In a crossed roller bearing each roller leans the opposite way to the next. A separator between neighbours stops them rubbing.

- Rollers: 48, each 3 mm across and 2.9 mm long, on a 62.4 mm circle. Neighbouring axes cross at a right angle and pass 4.07 mm apart at the middle of the gap.
- Channel: the two rings' grooves form a square tunnel of 3.0 mm.
- Rollers and separators go in one by one through a 4.4 mm round hole. The train needs about 1 mm of slack in all, so that the last roller enters.
- Load: only the push of one roller on the next. The train circles at up to 70 rpm, in grease.
- The shop's moulds open along one line, without side slides.
- 288,000 a year.

At 288,000 a year, with only a light push to carry, this is a moulded PA6 piece. It slides well on steel and holds up in grease.

It is a block 2.5 mm square and 2 mm long. In the middle of the 3.0 mm tunnel it would have 0.25 mm to each wall. But the crossed rollers hold it 0.2 mm nearer to the bearing's axis and tilt it by nearly 4°, so its ends clear the inner ring's walls by only about 0.08 mm. Each end has a cylindrical hollow, and the two lie at right angles, so each roller rests along its own axis. The hollows have a radius of 1.58 mm against the roller's 1.5, which leaves a wedge for grease. They also keep the spacer from twisting.

The web between them is 1.05 mm. With 4.07 mm between axes and 3 mm rollers, about 0.02 mm is left at each place, or 1.1 mm round the track. This lets the last roller in and the polyamide swell.

A 1 mm hole through the web holds grease. Hollows and hole all open along the mould's pull, so two plates are enough.

CAD program (CadQuery, mm):

```python
"""Spacer. Lies between two crossed rollers, with a hollow for each and a hole that holds grease."""

import cadquery as cq

SPACER_W, SPACER_L, SPACER_CORNER, SPACER_HOLLOW_R, GREASE_HOLE_D = 2.5, 2, 0.4, 1.58, 1
SPACER_WEB = 1.05  # leaves 1.1 of slack round the whole track, to let the last roller in and the polyamide swell

reach = SPACER_WEB / 2 + SPACER_HOLLOW_R
spacer = (
    cq.Workplane("XY")
    .box(SPACER_W, SPACER_W, SPACER_L)
    .edges("|Z")
    .fillet(SPACER_CORNER)
    .faces(">Z")
    .workplane()
    .hole(GREASE_HOLE_D)
    .cut(cq.Workplane("XZ").center(0, reach).circle(SPACER_HOLLOW_R).extrude(SPACER_W, both=True))
    .cut(cq.Workplane("YZ").center(0, -reach).circle(SPACER_HOLLOW_R).extrude(SPACER_W, both=True))
)

result = spacer
```
